- Purpose: hold the left rear motor of a camera quadcopter, 135 mm from the frame's centre.
- All positions from the arm's underside below the motor's axis: x outward, y to the left when looking outward.
- The motor stands on the upper face, with M3 screws on a 16 mm circle at 45 degrees to x. Its rotor is 29.4 mm across. The shaft's retaining screw dips 0.5 mm below that face.
- The inner end lies between plates 5.5 mm apart, with M3 bolts at (-105.3, -0.3) and (-122.7, 2.3).
- A central key at (-134.6, 0) locates it with a 50 degree point, turned 4 degrees toward +y, tip 8 mm from the key's centre. The arm has the 90 degree sector round that point to itself.
- It must slide out along x once its bolts are gone.
- Motor load: 17 N in flight, 150 N in a crash with no lasting bend. The plates bend at about 205 N, and the arm should give first.
- Keep it light. 400 a year.

Two limits bracket the strength: more than 150 N, less than the plates' 205 N. A solid 7075-T6 bar 12.4 mm wide and 5.5 mm thick would hold about 340 N at 92 mm from the motor, so the plates would bend first.

Milling pockets into the underside solves this and saves mass. A 0.8 mm skin, side walls of nearly 3 mm and 1.4 mm ribs leave a section modulus of about 33 mm³. The arm then yields at 503 x 33 / 92 = 180 N.

From there the shank tapers to 10 mm near the motor, as the bending moment falls. Full thickness remains round the bolts and motor screws, so they clamp on solid metal.

The root's notch fits the key with 0.03 mm of play. Its flanks open 25 degrees either way, ample for an arm only 4 degrees off the point's line.

The head reaches 17.8 mm past the axis to shield the rotor. There is a 7 mm hole under the shaft and a 4.2 mm hole near the tip.

The model, in CadQuery:

```python
"""Rear arm."""

import math
import cadquery as cq

ARM_T = 5.5
REAR_MOTOR, REAR_HEADING = (-88.3, 101.6), 131
REAR_BOLTS = [(-19, 22.3), (-9.5, 7.5)]
M3_CLEAR = 3.2
ARM_HEAD = [(-24, 5, 30), (-15, 8.2, 20), (-8.5, 12.3, 4), (-1.5, 9.6, 10), (7, 10.4, 4), (12, 5.8, 10), (17.8, 3.2, 3.4)]       # from the motor's axis, x outward
REAR_SHANK = [(-107, 8, 4), (-92, 6.2, 80)]
ROOT_GAP, KEY_PLAY = 0.2, 0.03              # from a root to the middle line; to the key, which it meets within its bolts' play
KEY_WAIST = 4.7
KEY_FLANK = 25
KEY_TIP_R = 1.8
REAR_ROOT = ([(-22, 12, 5), (-11.6, ROOT_GAP, 1)], [(-ROOT_GAP, 11, 1), (-6.5, 17, 3)])
ARM_BEVEL, ARM_SKIN, ARM_RIB, POCKET_R = 0.5, 0.8, 1.4, 2.2      # pockets in the underside bring the arms near the mass of carbon ones
CHANNEL_ROOT, CHANNEL_NECK = 3.3, 3.8       # half widths of the pockets along the shank
REAR_BAYS = (-102.5, -76, -50, -24)
NECK_POCKET = [(REAR_BAYS[-1] + ARM_RIB / 2, CHANNEL_NECK, POCKET_R), (-15.5, 6.4, 15), (-8.6, 10.4, POCKET_R)]
HUB_POCKET, TIP_POCKET = (5.4, 16.6), [(8.6, 6.4, POCKET_R), (16.2, 2.5, POCKET_R)]
REAR_ROOT_POCKET = [(-108.6, -5, POCKET_R), (-108.6, 6, POCKET_R), (-119.6, 6.6, POCKET_R), (-119.6, -4.3, POCKET_R)]
MOTOR_PCD, SHAFT_HOLE = 16, 7               # standard 16 mm motor pattern
TIP_HOLE_X, TIP_HOLE_D = 12.5, 4.2


def outline(corners):
    """A closed outline through (x, y, radius) corners, each rounded by its own radius."""
    ends = []
    for before, here, after in zip(corners[-1:] + corners[:-1], corners, corners[1:] + corners[:1]):
        p, r = cq.Vector(*here[:2]), here[2]
        a, b = (cq.Vector(*before[:2]) - p).normalized(), (cq.Vector(*after[:2]) - p).normalized()
        half = a.getAngle(b) / 2
        ends.append((p + a * (r / math.tan(half)), p + (a + b).normalized() * (r / math.sin(half) - r), p + b * (r / math.tan(half))))
    path = cq.Workplane("XY").moveTo(ends[-1][2].x, ends[-1][2].y)
    for start, middle, end in ends:
        path = path.lineTo(start.x, start.y).threePointArc((middle.x, middle.y), (end.x, end.y))
    return path.close()


def flipped(corners):
    return [(x, -y, *rest) for x, y, *rest in corners]


def whole(half):
    """The full outline from its left half."""
    return outline(half + flipped(half)[::-1])


def polar(r, degrees):
    return r * math.cos(math.radians(degrees)), r * math.sin(math.radians(degrees))


MOTOR_HOLES = [polar(MOTOR_PCD / 2, 45 + 90 * k) for k in range(4)]


def on_arm(motor, heading, points):
    """Points of the airframe's plan, as seen from an arm: origin at its motor, x outward."""
    c, s = polar(1, heading)
    return [((x - motor[0]) * c + (y - motor[1]) * s, (y - motor[1]) * c - (x - motor[0]) * s, *rest) for x, y, *rest in points]


def key_point(play=0, gap=0):
    """One point of the key, between +x and +y: its tip and its two feet, play outside the key's own outline and gap from the axes."""
    slope = math.tan(math.radians(45 - KEY_FLANK))
    waist = KEY_WAIST + play / math.cos(math.radians(45 - KEY_FLANK))
    foot, tip = waist + gap * slope, waist / (1 - slope)
    return (gap, foot), (tip, tip), (foot, gap)


def key_notch():
    """The corners of the notch in which an arm's root takes one point of the key."""
    corners = [(*at, r) for at, r in zip(key_point(KEY_PLAY, ROOT_GAP), (0.8, KEY_TIP_R - 0.1, 0.8))]
    return [(-x, y, r) for x, y, r in corners[::-1]]


def arm_pockets(bays, root):
    def corner(x):
        return x, CHANNEL_ROOT + (CHANNEL_NECK - CHANNEL_ROOT) * (x - bays[0]) / (bays[-1] - bays[0]), POCKET_R
    pockets = [whole([corner(start + ARM_RIB / 2), corner(end - ARM_RIB / 2)]) for start, end in zip(bays, bays[1:])]
    pockets += [outline(root), whole(NECK_POCKET), whole(TIP_POCKET)]
    pockets.append(cq.Workplane("XY").placeSketch(cq.Sketch().rect(*HUB_POCKET).vertices().fillet(POCKET_R)))
    return pockets


root = on_arm(REAR_MOTOR, REAR_HEADING, REAR_ROOT[0] + key_notch() + REAR_ROOT[1])
bolts = on_arm(REAR_MOTOR, REAR_HEADING, REAR_BOLTS)

part = (
    outline((REAR_SHANK + ARM_HEAD)[::-1] + root + flipped(REAR_SHANK + ARM_HEAD))
    .extrude(ARM_T)
    .faces(">Z").edges().chamfer(ARM_BEVEL)
)
for pocket in arm_pockets(REAR_BAYS, REAR_ROOT_POCKET):
    part = part.cut(pocket.extrude(ARM_T - ARM_SKIN))

result = (
    part.faces(">Z").workplane(origin=(0, 0, 0))
    .pushPoints(MOTOR_HOLES + bolts).hole(M3_CLEAR)
    .pushPoints([(TIP_HOLE_X, 0)]).hole(TIP_HOLE_D)
    .pushPoints([(0, 0)]).hole(SHAFT_HOLE)
)
```
